- Links a toy robot's rocking shin to a crank at the shoulder, so that the arm swings as it walks.
- Datum: the lower pivot, Y up along the rod, X aft.
- Lower pivot: a 4.2 mm ABS peg between shoulders 2.9 mm apart.
- Upper pivot: a 4.2 mm acetal ball at Y = 78.5, which also wanders about 0.3 mm sideways. The ball must enter from the front as the arm is laid in. A fixed rib 4.25 mm behind its centre then keeps the rod from backing off.
- Ribs leave about 1.7 mm on each side of the rod's middle plane; two motor leads pass 3.5 mm ahead of its axis.
- Load: 13 N push or pull, when the shoulder's friction joint slips.
- Runs unlubricated after assembly; 400,000 a year, two in each toy.

Buckling sideways decides the section, since the ribs limit the thickness. At 2.6 mm thick and 3.2 mm wide, I = 3.2 × 2.6³/12 = 4.7 mm⁴. With E = 2,700 MPa, π²EI/78.5² gives 20 N against the 13 N push. The middle third is widened to 5 mm for more reserve, on the rear side only, because the leads pass in front.

Acetal slides well dry on the ABS peg. The ball is acetal too, and plain acetal squeaks and wears on itself, so the rod must be moulded in a low-wear grade, with some silicone or PTFE in it, that keeps the 2,700 MPa used above. The rod is flat, so it moulds in a simple two-part tool.

The lower eye has a 4.3 mm bore and a 1.3 mm wall. The top is a fork open to the front, with jaws 4.4 mm apart and a flared mouth that guides the ball in. Plain jaws let the ball wander sideways. Their wall is 1.8 mm, which keeps the back 4.0 mm from the ball's centre, just clear of the rib. A 13 N pull would bend the back of the fork to about 31 MPa if it were straight; its tight curve raises that to about 38 MPa at the inside, which the rod carries, as low-wear acetal of that stiffness still yields at some 50 MPa or more.

CAD program (build123d, mm):

```python
"""Arm rod. Its top is a fork, open to the front: the crank's ball drops in as the arm is laid into the torso."""

import math
from build123d import *

BALL_Z = 153.5
SHOULDER_TILT = 22
ARM_ROD_PIN = (5.5, 66)
CRANK_R, CRANK_AT = 5, -24  # the shoulder crank's ball, from the centre of the shoulder
CRANK_BALL_D = 4.2
ROD_PEG_BORE = 4.3
ROD_W = 3.2
ROD_EYE = 1.3
ROD_FORK = 1.8
ARM_ROD = (2.6, 1.6, 3.4)


def shape(corners, grow=0):
    """A face through corners (x, y) or (x, y, radius), grown all round by so much."""
    area = sum(a[0] * b[1] - b[0] * a[1] for a, b in zip(corners, corners[1:] + corners[:1]))
    corners = corners if area > 0 else corners[::-1]
    points, moved = [Vector(c[:2]) for c in corners], []
    for k, corner in enumerate(corners):
        into, out = (points[k] - points[k - 1]).normalized(), (points[(k + 1) % len(points)] - points[k]).normalized()
        at = points[k] + (into + out).cross(Vector(0, 0, grow)) / (1 + into.dot(out))
        moved.append((at, corner[2] + grow * math.copysign(1, into.cross(out).Z) if len(corner) > 2 else 0))
    face = Face(Wire.make_polygon([at for at, _ in moved]))
    for at, radius in moved:
        if radius > 0.1:
            face = face.fillet_2d(radius, face.vertices().sort_by_distance(at)[:1])
    return face


def flipped(corners):
    return [(-c[0], *c[1:]) for c in corners]


def link(length, foot, top, thickness, fore, aft):
    """A flat rod from an eye at the origin to an eye up along Y, widest where it would buckle. Eyes: bore and wall."""
    edge = lambda belly: [(ROD_W / 2, 0), *[(belly, k * length / 3) for k in (1, 2) if belly > ROD_W / 2], (ROD_W / 2, length)]
    with BuildPart() as part:
        with BuildSketch():
            add(shape(edge(aft) + flipped(edge(fore))[::-1]))
            for y, (bore, wall) in ((0, foot), (length, top)):
                with Locations((0, y)):
                    Circle(bore / 2 + wall)
                    if bore:
                        Circle(bore / 2, mode=Mode.SUBTRACT)
        extrude(amount=thickness / 2, both=True)
    return part.part


def crank_ball():
    return CRANK_R, BALL_Z + CRANK_AT * math.sin(math.radians(SHOULDER_TILT))


length, jaw = math.dist(ARM_ROD_PIN, crank_ball()), CRANK_BALL_D / 2 + 0.1
mouth = shape([(0, jaw), (-1.5, jaw), (-5, jaw + 1), (-5, -jaw - 1), (-1.5, -jaw), (0, -jaw)])
with BuildPart() as part:
    add(link(length, (ROD_PEG_BORE, ROD_EYE), (2 * jaw, ROD_FORK), *ARM_ROD))
    extrude(Pos(0, length) * mouth, ARM_ROD[0], both=True, mode=Mode.SUBTRACT)

result = part.part
```
